This is the underside of a four-rotor toy drone of 30 g: it closes the body, backs the motors and takes the landings. In mm, from the floor (z 0) and the body's middle, nose toward -y:
- It meets the frame and the canopy, which is the body's roof, at z 16. Four 1.4 screws go up at (±13.7, ±14.9) into bosses that end at z 14.95.
- Motor cans of 6.0 stand at (±26.5, ±25.5), bases at z 7.8. Their leads leave the base and go inward above z 16. The cans need air.
- Above z 16 each can stands in a round cap of the frame, 8.4 across at its foot. A propeller guard's collar, of radius 4.1 to 5.4, lies round the cap with its underside at z 19.6 and needs a rest on the outboard side.
- A soft foot under each motor has a 1.6 stem and grips a 1.0 floor, underside at z 2.5.
- The battery door is 15.2 wide, from y -18.85 to 15.9. Its 2.2 pins lie at y 19.1, z 5.15, from x ±4.2 to ±5.9, on two ears that begin at x ±1.2. Two legs of the frame end over the pins at z 6.45 and keep them down. Its 9 wide latch hooks forward at y -21.9, z 4.25, and its tab reaches down to z 1.9.
- A window disc, 6.8 x 0.5, covers a camera at (0, -26.6, 10.5) that looks 15° down.
- The front left and rear right arms must be recognisable by touch.
- A 1 m fall brings 0.29 J.

Landings come in at the feet, so belly, lower arms and motor cups are one ABS moulding, with walls of 1.1 mm in the tub and about 1 mm in the arms. In each cup a ledge at z 7.8 backs the can's rim. A 1.5 mm groove on the inboard side leads the wires up, with a funnel at its mouth. Three windows per cup let air in.

The mould's halves shut on each other at 3 degrees in those windows and also form the hatch. Only the camera's port needs a slide, so its recess and 4.6 mm aperture run level although the window leans 15 degrees. The nose is thickened there for the window's ledge.

A webbed boss in each arm carries its screw head at z 14. The door's bearings are open on top, so the pins are simply laid in. Two skids beside the latch reach z 1.8, just lower than its tab, and take the scrapes. A small pip marks the two arms.

CAD program (build123d, mm):

```python
"""Lower shell."""

import functools
import math
from build123d import *

MOTOR_X, MOTOR_Y = 26.5, 25.5
ROTORS = [("front left", 1, -1, -1, 45), ("front right", -1, -1, 1, -47), ("rear right", -1, 1, -1, 54), ("rear left", 1, 1, 1, -39)]
SEAM = 16  # where the lower shell meets frame and canopy
WALL, TUB_WALL = 0.95, 1.1
DRAFT = 0.6
LEAN = math.tan(math.radians(DRAFT))
SHUT_DRAFT = 3  # where the mould's halves slide shut on each other in a window
SHUT_LEAN = math.tan(math.radians(SHUT_DRAFT))
TUB = [(2.9, -25.8, 7.5, 9.9, 8.8, 23.3, 2, 2.2), (10, -28.5, 9.3, 11.9, 9.9, 23.8, 1.8, 2.3), (SEAM, -29.4, 10.2, 13, 10.6, 24, 1.6, 2.4)]
WAIST_Y, TAIL_BULGE = -1, 0.4
BELLY = TUB[0][0]
FLOOR = BELLY + TUB_WALL
BELLY_R = 1.8
PORT_Y, PORT_Z, PORT_TILT, PORT_D, PORT_DEEP = -28.8, 9.9, 15, 7, 0.7
BEZEL_D = 8.8
GLASS_T, PORT_LEDGE, APERTURE = 0.5, 0.8, 4.6
ARM_ANGLE = 39
ARM = [(0, 17.7, (1.3, 1.6), (2.2, 2.3), (1.5, 1.5)), (28, 20.4, (3.4, 3.3), (6.5, 4.6), (5.6, 3.8))]
ARM_BOTTOM = 12.8
ARM_SCREW_S, ARM_SCREW_N, ARM_SCREW_SEAT = 16.6, 0.2, 14
PIP_D = 1.2
PIP_H = 0.2
ARM_PIP_S = 9
POD_ANGLE = 42
POD_R = 4.2
CAP_TOP = 24
CUP = [(1.8, 2.5), (2.4, 3.3), (3, 4.8), (3.55, 6.2), (3.95, 8), (4.13, 11.5), (POD_R, SEAM)]
CUP_BOWL = [(1.2, 3.5), (2, 4.9), (2.5, 6.3)]
WINDOW_W = 2.7
CUP_WINDOW = (5.3, 12.3)
CUP_FACET_X = 2.65  # each window runs out downward in a flat
LUG_R = 6.25
LUG_Z = (16.8, 19.6)
FINGER_W, FINGER_R, FINGER_Z = 3.2, 5.1, (13.2, 14.5, LUG_Z[1])  # the cup's finger lies against the cap and carries the guard's collar
GROOVE_W, FUNNEL_W, FUNNEL_H = 1.5, 2.7, 1.6
GROOVE = [(3.63, 14.5), (3.56, 7.7), (3.15, 6.8), (2.2, 6)]  # way of the motor's leads
BULGE = [(4.6, 13.5), (4.53, 7.7), (4, 6.2), (2.7, 4.8)]
FOOT_STEM = 1.6
MOTOR_L = 15
MOTOR_TOP = CAP_TOP - 1.2
MOTOR_BASE = MOTOR_TOP - MOTOR_L
MOTOR_BORE = 6.08
SCREW_HEAD = 2.7
CLEAR = 1.6
DOOR_X = 7.6
DOOR_Y = (-18.85, 15.9)
DOOR_GAP = 0.2
HINGE_Y, PIN_D, EAR_X, PIN_X, BEARING_Y = 19.1, 2.2, (1.2, 4.2), 5.9, (16.9, 21.5)
HINGE_Z = FLOOR + PIN_D / 2 + 0.05
BEARING_TOP = HINGE_Z + PIN_D / 2 + 0.2
LATCH_W = 9
LATCH_Y = -21.85
LATCH_TAB = 1
SKID_Y, SKID_W, SKID_FLARE = (-24.4, -22), 0.8, 0.6  # where the ramp of each skid beside the latch starts and ends
CENTRED_ON = (Align.CENTER, Align.CENTER, Align.MIN)
POD = Location((MOTOR_X, MOTOR_Y, 0), (0, 0, POD_ANGLE))
PORT = Plane((0, PORT_Y, PORT_Z), x_dir=(1, 0, 0), z_dir=(0, -math.cos(math.radians(PORT_TILT)), -math.sin(math.radians(PORT_TILT))))


def block(xs, ys, zs, taper=0):
    """A block between these limits that stands on zs[0] and narrows by taper degrees toward zs[1]."""
    with BuildPart() as part:
        with BuildSketch(Plane.XY.offset(zs[0])):
            with Locations((sum(xs) / 2, sum(ys) / 2)):
                Rectangle(abs(xs[1] - xs[0]), abs(ys[1] - ys[0]))
        if taper:
            less = 2 * abs(zs[1] - zs[0]) * math.tan(math.radians(taper))
            with BuildSketch(Plane.XY.offset(zs[1])):
                with Locations((sum(xs) / 2, sum(ys) / 2)):
                    Rectangle(abs(xs[1] - xs[0]) - less, abs(ys[1] - ys[0]) - less)
            loft(ruled=True)
        else:
            extrude(amount=zs[1] - zs[0])
    return part.part


def post(at, d, zs, taper=0):
    """A round post of diameter d at zs[0] that narrows by taper degrees toward zs[1]."""
    high, base = abs(zs[1] - zs[0]), Plane((*at, zs[0]), z_dir=(0, 0, zs[1] - zs[0]))
    return Solid.make_cone(d / 2, d / 2 - high * math.tan(math.radians(taper)), high, base) if taper else Solid.make_cylinder(d / 2, high, base)


def turned(profile):
    """The solid of a profile (radius, height) about z."""
    with BuildPart() as part:
        with BuildSketch(Plane.XZ):
            Polygon(*profile, align=None)
        revolve()
    return part.part


def sides(*shapes):
    return [copy for shape in shapes for copy in (shape, shape.mirror(Plane.YZ))]


def corners(*shapes):
    return [copy for shape in sides(*shapes) for copy in (shape, shape.mirror(Plane.XZ))]


def slant(rows, k, column):
    """How much more than its thickness a wall measures along that column, where it leans."""
    a, b = rows[max(k - 1, 0)], rows[min(k + 1, len(rows) - 1)]
    return math.hypot(1, (b[column] - a[column]) / (b[0] - a[0]))


def plan(rows, k, inset):
    """The body's outline at one height: a flat nose, bowed flanks and a bowed tail."""
    z, nose, nose_w, waist_w, tail_w, tail, nose_r, tail_r = rows[k]
    nose, nose_w, waist_w, tail_w, tail = (size - math.copysign(inset, size) * slant(rows, k, column) for column, size in enumerate((nose, nose_w, waist_w, tail_w, tail), 1))
    with BuildSketch(Plane.XY.offset(z)) as outline:
        with BuildLine():
            Line((-nose_w, nose), (nose_w, nose))
            ThreePointArc((nose_w, nose), (waist_w, WAIST_Y), (tail_w, tail))
            ThreePointArc((tail_w, tail), (0, tail + TAIL_BULGE), (-tail_w, tail))
            ThreePointArc((-tail_w, tail), (-waist_w, WAIST_Y), (-nose_w, nose))
        make_face()
        fillet(outline.vertices().group_by(Axis.Y)[-1], tail_r - inset)
        fillet(outline.vertices().group_by(Axis.Y)[0], nose_r - inset)
    return outline.sketch


@functools.cache
def tub(inset=0):
    """The lower body, or what lies that far inside its skin."""
    with BuildPart() as part:
        loft([plan(TUB, k, inset) for k in range(len(TUB))])
        if inset:
            split(bisect_by=Plane.XY.offset(BELLY + inset))
        fillet(part.faces().sort_by(Axis.Z)[0].edges(), BELLY_R - inset)
    return part.part


def on_arm(s, n=0, z=0):
    """The point s along the rear left arm from its motor, n toward the waist."""
    c, si = math.cos(math.radians(ARM_ANGLE)), math.sin(math.radians(ARM_ANGLE))
    return Vector(MOTOR_X - s * c + n * si, MOTOR_Y - s * si - n * c, z)


def across_arm(s):
    return Plane(on_arm(s), x_dir=on_arm(0, 1) - on_arm(0), z_dir=on_arm(1) - on_arm(0))


def lower_arm(inset=0):
    """The arm below the seam, from the motor to the tub's inside. Its floor is thicker, and leads the melt from the cup."""
    floor = ARM_BOTTOM + 1.25 * inset
    with BuildPart() as part:
        for s, _, _, (seam_a, seam_b), (low_a, low_b) in ARM:
            with BuildSketch(across_arm(s)) as section:
                Polygon((seam_a - inset, SEAM), (inset - seam_b, SEAM), (0.8 * inset - low_b, floor), (low_a - 0.8 * inset, floor), align=None)
                if not inset:
                    fillet(section.vertices().group_by(Axis.Y)[0], 0.5)
        loft(ruled=True)
    return part.part


def cup_bore_r(z):
    return MOTOR_BORE / 2 + (z - MOTOR_BASE) * LEAN


def cup_shut():
    """What lies behind the sloping plane on which the mould's halves meet in a cup's window."""
    sill, head = CUP_WINDOW
    top = CUP_FACET_X + (head - sill) * SHUT_LEAN
    with BuildPart() as part:
        with BuildSketch(Plane.XZ):
            Polygon((0, sill), (CUP_FACET_X, sill), (top, head), (top + (SEAM - head) * LEAN, SEAM), (0, SEAM), align=None)
        extrude(amount=WINDOW_W, both=True)
    return part.part


def cup_slot():
    """One of the cup's three windows, along the pod's +x. Its sides are drafted away from the plane where the mould's halves meet."""
    sill, head = CUP_WINDOW
    across = (-WINDOW_W / 2, WINDOW_W / 2)
    with BuildPart() as part:
        add(block((CUP_FACET_X - 0.15, LUG_R), across, (head, CUP[0][1]), -DRAFT))
        add([cup_shut(), block((0, CUP_FACET_X), (-LUG_R, LUG_R), (0, sill))], mode=Mode.SUBTRACT)
        add(block((0, LUG_R), across, (sill, SEAM), -DRAFT) & cup_shut())
    return part.part


def inboard_rib(profile, wide, taper):
    """A rib or groove down the pod's inboard side that narrows downward."""
    top, bottom = profile[0][1], profile[-1][1]
    with BuildPart() as part:
        with BuildSketch(Plane.XZ):
            Polygon(*[(-r, z) for r, z in profile], (0, bottom), (0, top), align=None)
        extrude(amount=wide, both=True)
        add(block((-LUG_R, 1), (-wide / 2, wide / 2), (top, bottom), taper), mode=Mode.INTERSECT)
    return part.part


@functools.cache
def cup():
    """The pod below the seam, solid."""
    with BuildPart() as part:
        with BuildSketch(Plane.XZ):
            with BuildLine():
                flank = Line(CUP[-2], CUP[-1])
                Spline(*CUP[:-1], tangents=[(1, 1), flank % 0])
                Polyline(CUP[-1], (0, SEAM), (0, CUP[0][1]), CUP[0])
            make_face()
        revolve()
        add(inboard_rib(BULGE, GROOVE_W + 1.9, 1))
        low, knee, top = FINGER_Z
        with BuildSketch(Plane.XZ):
            Polygon((POD_R - 0.5, low - 0.5), (FINGER_R - 0.03, knee), (FINGER_R, SEAM), (FINGER_R - 0.04, top), (POD_R + 0.25, top), (POD_R + 0.06, top - 0.5), (POD_R + 0.03, SEAM), (POD_R - 0.5, SEAM), align=None)
        extrude(amount=FINGER_W / 2, both=True)
    return part.part


def cup_room():
    """Bowl, the motor's ledge and bore, the leads' groove with its funnel and the hole for the foot."""
    with BuildPart() as part:
        add(turned([(0, 0), (FOOT_STEM / 2, 0), (FOOT_STEM / 2, CUP_BOWL[0][1]), *CUP_BOWL, (CUP_BOWL[-1][0] + 0.1, MOTOR_BASE), (cup_bore_r(MOTOR_BASE), MOTOR_BASE),
                    (cup_bore_r(SEAM - 0.3), SEAM - 0.3), (cup_bore_r(SEAM) + 0.15, SEAM), (0, SEAM)]))
        add(inboard_rib(GROOVE, GROOVE_W, DRAFT))
        deep, mouth = GROOVE[0]
        add(inboard_rib([(deep, mouth), (deep - 0.1, mouth - FUNNEL_H)], FUNNEL_W, 22))
    return part.part


def port_bezel():
    """The low mound round the camera's port."""
    with BuildPart() as part:
        with Locations(PORT.offset(-1.1)):
            Cone(BEZEL_D / 2 + 1.6, BEZEL_D / 2, 1.1, align=CENTRED_ON)
        fillet(part.edges().filter_by(GeomType.CIRCLE).sort_by(SortBy.RADIUS)[0], 1.8)
    return part.part


ARM_SCREW = on_arm(ARM_SCREW_S, ARM_SCREW_N)
ARM_SCREW_AT = (ARM_SCREW.X, ARM_SCREW.Y)
ARM_BOSS_JOINT = ARM_SCREW_SEAT + WALL
GLASS_SEAT = PORT.offset(-PORT_DEEP - GLASS_T)


def port_bore():
    """The glass's recess and the lens's aperture run level, the way that the mould's slide draws."""
    def level(d, middle):
        return Solid.make_cylinder(d / 2, 5, Plane(middle.origin + Vector(0, 1.9, 0), z_dir=(0, -1, 0)))

    return level(PORT_D, GLASS_SEAT.offset(GLASS_T / 2)).split(GLASS_SEAT) + level(APERTURE, GLASS_SEAT)


def door_opening():
    """The hatch in the belly with its notch for the latch and its slots for the door's ears."""
    through = (BELLY - 1, FLOOR + 0.6)
    with BuildPart() as part:
        add(block((-DOOR_X - DOOR_GAP, DOOR_X + DOOR_GAP), (DOOR_Y[0] - DOOR_GAP, BEARING_Y[0]), through))
        add(block((-LATCH_W / 2 - DOOR_GAP, LATCH_W / 2 + DOOR_GAP), (LATCH_Y - 0.05, DOOR_Y[0]), through))
        add(sides(block((EAR_X[0] - DOOR_GAP, EAR_X[1] + DOOR_GAP), (DOOR_Y[1], HINGE_Y + HINGE_Z - BELLY + 0.1), through)))
    return part.part


def skid():
    """A ramp beside the latch that takes knocks off its tab; its inner flank leads the latch into the notch."""
    inner, rear = LATCH_W / 2 + DOOR_GAP, DOOR_Y[0] - DOOR_GAP
    with BuildPart() as part:
        for z, front, (near, far) in ((BELLY, SKID_Y[0], (0, 0.2)), (BELLY - LATCH_TAB - 0.1, SKID_Y[1], (SKID_FLARE, 0))):
            with BuildSketch(Plane.XY.offset(z)):
                with Locations((inner + near, front)):
                    Rectangle(SKID_FLARE + SKID_W - near + far, rear - near - front, align=Align.MIN)
        loft(ruled=True)
    return part.part


@functools.cache
def make_lower_shell():
    with BuildPart() as shell:
        add(tub())
        add(corners(lower_arm(), cup().moved(POD)))
        add(port_bezel())
        add(corners(lower_arm(WALL), cup_room().moved(POD), *[cup_slot().rotate(Axis.Z, turn).moved(POD) for turn in (-90, 0, 90)]), mode=Mode.SUBTRACT)
        # A cored boss in each arm, webbed to the nearer wall, carries its screw
        web = block((-LUG_R, 0), (-1.2, 1.2), (ARM_BOTTOM, ARM_BOSS_JOINT), 2).moved(Location(ARM_SCREW, (0, 0, ARM_ANGLE - 90)))
        add(corners((web + post(ARM_SCREW_AT, SCREW_HEAD + 1.9, (ARM_BOTTOM, ARM_BOSS_JOINT), 2)) & lower_arm(WALL / 2)))
        add(corners(post(ARM_SCREW_AT, SCREW_HEAD + 0.4, (ARM_BOTTOM, ARM_SCREW_SEAT), 2), post(ARM_SCREW_AT, CLEAR, (ARM_BOTTOM, SEAM))), mode=Mode.SUBTRACT)
        add(tub(TUB_WALL), mode=Mode.SUBTRACT)
        # The nose is thicker behind the port, for the ledge that carries the glass
        with BuildSketch(GLASS_SEAT):
            with Locations((0, PORT_D / 2 + 0.6)):
                Trapezoid(BEZEL_D + 1, PORT_D + 4, 87, align=(Align.CENTER, Align.MAX))
        add(extrude(amount=-PORT_LEDGE, mode=Mode.PRIVATE) & tub(WALL / 2))
        add(port_bore(), mode=Mode.SUBTRACT)
        # Hatch and the open bearings of the door's pins
        add(door_opening(), mode=Mode.SUBTRACT)
        add(sides(block((EAR_X[1] + DOOR_GAP, PIN_X + 1.35), BEARING_Y, (FLOOR - 0.4, BEARING_TOP))))
        add(sides(block((EAR_X[1], PIN_X + DOOR_GAP), (HINGE_Y - PIN_D / 2 - 0.1, HINGE_Y + PIN_D / 2 + 0.1), (FLOOR, BEARING_TOP))), mode=Mode.SUBTRACT)
        add(sides(skid()))
        pip = on_arm(ARM_PIP_S)
        add([post((sx * pip.X, sy * pip.Y), PIP_D, (ARM_BOTTOM, ARM_BOTTOM - PIP_H), 30) for _, sx, sy, hand, _ in ROTORS if hand < 0])
    return shell.part


result = make_lower_shell()
```
